- Body of a three-jaw air gripper, 6.5 bar; 1,500 yearly. Datum: axis and cap joint (z0), mm.
- Jaws at 90/210/330°: 26×9.8, z17.6–30, inner ends travelling r5.3–9.3. Three ribs a side, z20.1/23.1/26.1: 2.3 high, root 2.1, flanks 17°. Load 168 N each, 68 above the jaw.
- Piston for 35 bore, O-ring 31×2, stopping at z13.8, hollow 16 wide; rod 10, bush 12×8, O-ring 10×1.5.
- Wedge arms: 7.2 wide, r15, sinking to z15.7.
- Cap: spigot in the bore to z4, O-ring 32×1.5; M3×8 off, r21.25, at 14/69/111/166/194/226/314/346°; pin 3 at 90°; ducts x±7.5, y−18.7.
- Mounting: r22 at 30/150/270°, M3 from above or M4 from below.
- Cover: 25.2 wide, M2 screws r10.25, mounting angles.
- M5 fittings (4 mm studs) facing −y; M5 purge; 4 mm switches at 50/130°.
- Options: pusher springs 5 wide, r15.75, mounting angles; M2.5 dust-cover screws below jaws; two labels 9.4×3.3.

The jaw load sets the head. At 65 mm across, about 22 mm of rib stays guided with the jaw open, and 168 N on a 74.9 mm lever puts 13 MPa on the rib ends.

It is 7075-T6 bar, turned and milled, then hard anodised for wear, with the bore lapped. The guides are blind at the centre, so no broach can pass; disc cutters make them, with 0.03 mm play on flanks and tips before anodising.

The rod's bush sits in a 15.4 mm boss hanging from the cylinder roof. It reaches into the piston's 16 mm hollow, so the bearing adds no height. The bore's mouth opens to 35.8 mm at 15° so that O-rings enter uncut.

The switch slots leave 1.45 mm of wall to the bore, and 1.05 mm at its mouth. The M5 holes stop 0.65 mm short of it, which still gives full thread for 4 mm studs. Scallops down to a ledge at z 18 make room for the M3 mounting heads.

CAD program (CadQuery, mm):

```python
"""Housing."""

from math import cos, hypot, radians, sin, tan
import cadquery as cq

JAW_ANGLES = (90, 210, 330)
SIDE_ANGLES = (30, 150, 270)
BODY_D = 50                       # port band and spring cap
EDGE = 0.2                        # broken edges
LEAD = 0.3                        # lead-in chamfers
TAP_DRILL = {2: 1.6, 2.5: 2.05, 3: 2.5, 4: 3.3, 5: 4.2}
HEAD_D = 65
HOUSING_H = 29
HEAD_CHAMFER = 0.4
BAND_H = 12
BAND_FILLET = 0.5
FLANGE_FLAT = 27                  # from the axis
LEDGE_Z = 18
LEDGE_FILLET = 0.38
HEAD_FLAT = 24
BEVEL_H, BEVEL_ANGLE = 3, 30
SCALLOP_W, SCALLOP_CORNER = 6.2, 0.3
STAR_R, STAR_D = 15.75, 5.5       # spring holes for the optional pressure star
STAR_DEPTH = 10
WINDOW_Z, WINDOW_L, WINDOW_W = 24.8, 5, 2.5
LABEL_R, LABEL_OFFSET, LABEL_L, LABEL_W = 18.7, 10.6, 9.4, 3.3
LABEL_SINK = 0.3
LABEL_PLAY = 0.15
END_HOLE_Z, END_HOLE_PITCH, END_HOLE_M, END_HOLE_MOUTH = 14.9, 14, 2.5, 3.8
END_HOLE_THREAD, END_HOLE_DEPTH = 5, 6.5
BORE_D, BORE_DEPTH = 35, 13.8
BORE_LEAD, SEAL_LEAD_ANGLE = 1.5, 15  # a mouth of 35.8 for rings of 35.7 at most
FLOOR_Z = 15.4                    # floor of the wedge room
ROOM_D, ROOM_ARM_W, ROOM_ARM_R = 15, 8, 13.5  # wedge room
BOSS_D, BOSS_HOLE_D, BOSS_LAND = 15.4, 10.2, 0.8
BUSH_OD = 12
BUSH_L = 8
MOUNT_R = 22
MOUNT_M = 4
MOUNT_THREAD = 10
SENSOR_ANGLES = (50, 130)
SENSOR_R, SENSOR_D, SENSOR_MOUTH = 21.1, 4.3, 3.7
PORT_ANGLES = (255, 285)
PORT_Z, PORT_M, SPOT_D, SPOT_DEPTH = 6, 5, 9, 0.45
PORT_THREAD, PORT_DEPTH = 5.2, 6.4
DIRECT_PORTS = ((-7.5, -18.7), (7.5, -18.7))
DUCT_D = 2
INLET_D, INLET_H, INLET_R = 9, 1.5, 15.7  # slit from duct B into the rod side, above the piston seal
PURGE_SIDE, PURGE_OFFSET, PURGE_Z, PURGE_M, PURGE_MOUTH = 150, 6.2, 15, 5, 5.6
PURGE_THREAD = 6.5
PURGE_DEPTH = 7.8
PURGE_DUCT_Z, PURGE_DUCT_L = 15.7, 20  # over the cylinder's roof
JAW_Z = 17.6
JAW_W = 9.8
JAW_H = 12.4
RIBS, RIB_Z, RIB_PITCH, RIB_H, RIB_ROOT, RIB_FLANK = 3, 2.5, 3, 2.3, 2.1, 17
GUIDE_GAP = 0.3                   # at the ribs' roots and under the jaw
GUIDE_PLAY = 0.03                 # on each flank and tip; anodising leaves 0.018
ROD_GROOVE_D = 12.65
ROD_GROOVE_W = 2
SCREW_R, SCREW_ANGLES = 21.25, (14, 69, 111, 166, 194, 226, 314, 346)
SCREW_M = 3
SCREW_THREAD = 10.3
SCREW_DEPTH = 11.1
CAP_PIN_D = 3
CAP_PIN_FIT = 0.02
CAP_PIN_SINK = 6
CAP_PIN_ANGLE = 90
COVER_D = 25.2
COVER_SINK = 1
COVER_PLAY = 0.2
COVER_SCREW_R = 10.25
COVER_SCREW_M = 2
COVER_THREAD = 4.6
COVER_DEPTH = 5.4
SPOT_R = BODY_D / 2 - SPOT_DEPTH
BUSH_Z = FLOOR_Z - BUSH_L
ROD_RING_Z = BUSH_Z - BOSS_LAND - ROD_GROOVE_W / 2
BOSS_Z = ROD_RING_Z - ROD_GROOVE_W / 2 - BOSS_LAND
END_HOLE_R = ((HEAD_D / 2) ** 2 - ((END_HOLE_PITCH - END_HOLE_MOUTH) / 2) ** 2) ** 0.5


def polar(r, angle, offset=0):
    """The point r out along angle, and offset to the left of that line."""
    a = radians(angle)
    return r * cos(a) - offset * sin(a), r * sin(a) + offset * cos(a)


def facing(angle, r, z, offset=0):
    """An upright plane that looks outward along angle."""
    return cq.Plane((*polar(r, angle, offset), z), xDir=(*polar(0, angle, 1), 0), normal=(*polar(1, angle), 0))


def from_above(points, z):
    """Planes that look up, for holes that enter from the top."""
    return [cq.Plane((x, y, z), xDir=(1, 0, 0), normal=(0, 0, 1)) for x, y in points]


def from_below(points, z=0):
    """Planes that look down, for holes that enter from underneath."""
    return [cq.Plane((x, y, z), xDir=(1, 0, 0), normal=(0, 0, -1)) for x, y in points]


def turned(*points):
    """A solid turned about Z from points (r, z)."""
    return cq.Workplane("XZ").polyline(points).close().revolve(360, (0, 0, 0), (0, 1, 0))


def bore(d, depth):
    return cq.Workplane("XY").circle(d / 2).extrude(-depth)


def countersink(d, to_d, angle=90):
    h = (d - to_d) / 2 / tan(radians(angle / 2))
    return turned((0, 0), (d / 2, 0), (to_d / 2, -h), (0, -h))


def pocket(d, depth):
    return turned((0, 0), (d / 2 + LEAD, 0), (d / 2, -LEAD), (d / 2, -depth), (0, -depth))


def tapped(m, thread, depth, mouth):
    drill_r = TAP_DRILL[m] / 2
    return turned((0, 0), (mouth / 2, 0), (m / 2, -(mouth - m) / 2), (m / 2, -thread),
                  (drill_r, -thread), (drill_r, -depth), (0, -depth))


def cut_at(body, planes, tool):
    """Cut the tool from the body at each of the planes."""
    for plane in planes:
        body = body.cut(cq.Workplane(obj=tool.val().moved(plane.location)))
    return body


def rib_outline(half_width, height, play=0):
    """The three ribs of the right side, from below; half_width is where they start."""
    lean = tan(radians(RIB_FLANK))
    root = RIB_ROOT / 2 + play / cos(radians(RIB_FLANK)) - (half_width - JAW_W / 2) * lean
    tip = root - height * lean
    points = []
    for k in range(RIBS):
        z = RIB_Z + k * RIB_PITCH
        points += [(half_width, z - root), (half_width + height, z - tip), (half_width + height, z + tip), (half_width, z + root)]
    return points


def mirrored(right):
    return right + [(-y, z) for y, z in reversed(right)]


SLOT_HALF = JAW_W / 2 + GUIDE_GAP
GUIDE_SECTION = mirrored([(SLOT_HALF, -GUIDE_GAP), *rib_outline(SLOT_HALF, RIB_H + GUIDE_PLAY - GUIDE_GAP, GUIDE_PLAY), (SLOT_HALF, JAW_H)])
SCREW_POINTS = [polar(SCREW_R, a) for a in SCREW_ANGLES]
MOUNT_POINTS = [polar(MOUNT_R, a) for a in SIDE_ANGLES]
COVER_POINTS = [polar(COVER_SCREW_R, a) for a in SIDE_ANGLES]
LABEL_POINTS = [(side * LABEL_OFFSET, -LABEL_R) for side in (-1, 1)]
END_HOLES = [facing(a, END_HOLE_R, END_HOLE_Z, side * END_HOLE_PITCH / 2) for a in JAW_ANGLES for side in (-1, 1)]
CAP_PIN_POINT = polar(SCREW_R, CAP_PIN_ANGLE)
INLET_POINT = tuple(v * INLET_R / hypot(*DIRECT_PORTS[1]) for v in DIRECT_PORTS[1])


def side_cut():
    """What one side of the head loses above the ledge: the flat and the scallop for a mounting screw."""
    height = HOUSING_H - LEDGE_Z
    scallop = (
        cq.Workplane("XY", origin=(FLANGE_FLAT, 0, LEDGE_Z))
        .slot2D(2 * (FLANGE_FLAT - MOUNT_R) + SCALLOP_W, SCALLOP_W)
        .extrude(height)
    )
    bevel = (
        cq.Workplane("XZ")
        .polyline([(HEAD_FLAT, HOUSING_H - BEVEL_H), (HEAD_FLAT, HOUSING_H),
                   (HEAD_FLAT - BEVEL_H * tan(radians(BEVEL_ANGLE)), HOUSING_H)])
        .close()
        .extrude(HEAD_D / 2, both=True)
    )
    return (
        cq.Workplane("XY", origin=(HEAD_FLAT, 0, LEDGE_Z))
        .box(HEAD_D / 2, HEAD_D, height, centered=(False, True, False))
        .union(scallop)
        .edges(cq.selectors.BoxSelector((HEAD_FLAT - 0.01, -SCALLOP_W, LEDGE_Z), (HEAD_FLAT + 0.01, SCALLOP_W, HOUSING_H)))
        .fillet(SCALLOP_CORNER)
        .faces("<Z").edges().fillet(LEDGE_FILLET)
        .union(bevel)
    )


head_r, band_r, bore_r, bush_r, hole_r = HEAD_D / 2, BODY_D / 2, BORE_D / 2, BUSH_OD / 2, BOSS_HOLE_D / 2
groove_r = ROD_GROOVE_D / 2
side = side_cut()
housing = (
    cq.Workplane("XZ")
    .moveTo(bore_r + BORE_LEAD * tan(radians(SEAL_LEAD_ANGLE)), 0)
    .lineTo(band_r - EDGE, 0)
    .lineTo(band_r, EDGE)
    .lineTo(band_r, BAND_H - BAND_FILLET)
    .tangentArcPoint((band_r + BAND_FILLET, BAND_H), relative=False)
    .polyline([
        (head_r - EDGE, BAND_H), (head_r, BAND_H + EDGE), (head_r, HOUSING_H - HEAD_CHAMFER), (head_r - HEAD_CHAMFER, HOUSING_H),
        (ROOM_D / 2, HOUSING_H), (ROOM_D / 2, FLOOR_Z), (bush_r + LEAD, FLOOR_Z), (bush_r, FLOOR_Z - LEAD),
        (bush_r, BUSH_Z), (hole_r, BUSH_Z),
        (hole_r, ROD_RING_Z + ROD_GROOVE_W / 2), (groove_r, ROD_RING_Z + ROD_GROOVE_W / 2),
        (groove_r, ROD_RING_Z - ROD_GROOVE_W / 2), (hole_r, ROD_RING_Z - ROD_GROOVE_W / 2),
        (hole_r, BOSS_Z + EDGE), (hole_r + EDGE, BOSS_Z), (BOSS_D / 2, BOSS_Z),
        (BOSS_D / 2, BORE_DEPTH), (bore_r, BORE_DEPTH), (bore_r, BORE_LEAD),
    ], includeCurrent=True)
    .close()
    .revolve(360, (0, 0, 0), (0, 1, 0))
)

# Three sides: flats on the flange, flats and scallops on the head
housing = housing.intersect(
    cq.Workplane("XY").polyline([polar(2 * FLANGE_FLAT, a) for a in JAW_ANGLES]).close().extrude(HOUSING_H)
)
for a in SIDE_ANGLES:
    housing = housing.cut(side.rotate((0, 0, 0), (0, 0, 1), a))

# Jaw guides, the wedge's room under them and the cover's seat over them
for a in JAW_ANGLES:
    housing = housing.cut(cq.Workplane(facing(a, 0, JAW_Z)).polyline(GUIDE_SECTION).close().extrude(head_r + 1))
housing = housing.cut(
    cq.Workplane("XY", origin=(0, 0, FLOOR_Z))
    .polarArray((ROOM_D / 2 + ROOM_ARM_R) / 2, JAW_ANGLES[0], 360, 3)
    .slot2D(ROOM_ARM_R - ROOM_D / 2 + ROOM_ARM_W, ROOM_ARM_W)
    .extrude(JAW_Z - FLOOR_Z)
)
housing = cut_at(housing, from_above([(0, 0)], HOUSING_H), bore(COVER_D + COVER_PLAY, COVER_SINK))
housing = cut_at(housing, from_above(COVER_POINTS, HOUSING_H - COVER_SINK),
                 tapped(COVER_SCREW_M, COVER_THREAD, COVER_DEPTH, COVER_SCREW_M + 2 * EDGE))

# Pressure star holes with their windows, label recesses, holes for dust covers
housing = cut_at(housing, from_above([polar(STAR_R, a) for a in SIDE_ANGLES], HOUSING_H), bore(STAR_D, STAR_DEPTH))
for a in SIDE_ANGLES:
    housing = housing.cut(
        cq.Workplane(facing(a, STAR_R, WINDOW_Z)).slot2D(WINDOW_L, WINDOW_W, 90).extrude(MOUNT_R - STAR_R)
    )
housing = housing.cut(
    cq.Workplane("XY", origin=(0, 0, HOUSING_H))
    .pushPoints(LABEL_POINTS)
    .slot2D(LABEL_L + 2 * LABEL_PLAY, LABEL_W + 2 * LABEL_PLAY)
    .extrude(-LABEL_SINK)
)
housing = cut_at(housing, END_HOLES, tapped(END_HOLE_M, END_HOLE_THREAD, END_HOLE_DEPTH, END_HOLE_MOUTH))

# Sensor slots
sensor_slot = (
    cq.Workplane("XY")
    .circle(SENSOR_D / 2)
    .extrude(HOUSING_H)
    .union(cq.Workplane("XY").box(head_r - SENSOR_R, SENSOR_MOUTH, HOUSING_H, centered=(False, True, False)))
    .translate((SENSOR_R, 0, 0))
)
for a in SENSOR_ANGLES:
    housing = housing.cut(sensor_slot.rotate((0, 0, 0), (0, 0, 1), a))

# Mounting holes, and the cap's threads and pin
housing = cut_at(housing, from_below(MOUNT_POINTS), tapped(MOUNT_M, MOUNT_THREAD, LEDGE_Z, MOUNT_M + 2 * EDGE))
housing = cut_at(housing, from_above(MOUNT_POINTS, LEDGE_Z), countersink(MOUNT_M, TAP_DRILL[MOUNT_M], 118))
housing = cut_at(housing, from_below(SCREW_POINTS), tapped(SCREW_M, SCREW_THREAD, SCREW_DEPTH, SCREW_M + 2 * EDGE))
housing = cut_at(housing, from_below([CAP_PIN_POINT]), pocket(CAP_PIN_D - CAP_PIN_FIT, CAP_PIN_SINK))

# Ports; duct A runs down to the cap, duct B also up to the rod side
housing = cut_at(housing, [facing(a, band_r, PORT_Z) for a in PORT_ANGLES], bore(SPOT_D, SPOT_DEPTH))
housing = cut_at(housing, [facing(a, SPOT_R, PORT_Z) for a in PORT_ANGLES],
                 tapped(PORT_M, PORT_THREAD, PORT_DEPTH, PORT_M + EDGE))
for duct, depth in zip(from_below(DIRECT_PORTS), (PORT_Z + DUCT_D / 2, BORE_DEPTH)):
    housing = cut_at(housing, [duct], bore(DUCT_D, depth))
housing = cut_at(housing, from_above([INLET_POINT], BORE_DEPTH), bore(INLET_D, INLET_H))
housing = cut_at(housing, [facing(PURGE_SIDE, FLANGE_FLAT, PURGE_Z, PURGE_OFFSET)],
                 tapped(PURGE_M, PURGE_THREAD, PURGE_DEPTH, PURGE_MOUTH))
housing = cut_at(housing, [facing(PURGE_SIDE, FLANGE_FLAT, PURGE_DUCT_Z, PURGE_OFFSET)], bore(DUCT_D, PURGE_DUCT_L))

result = housing
```
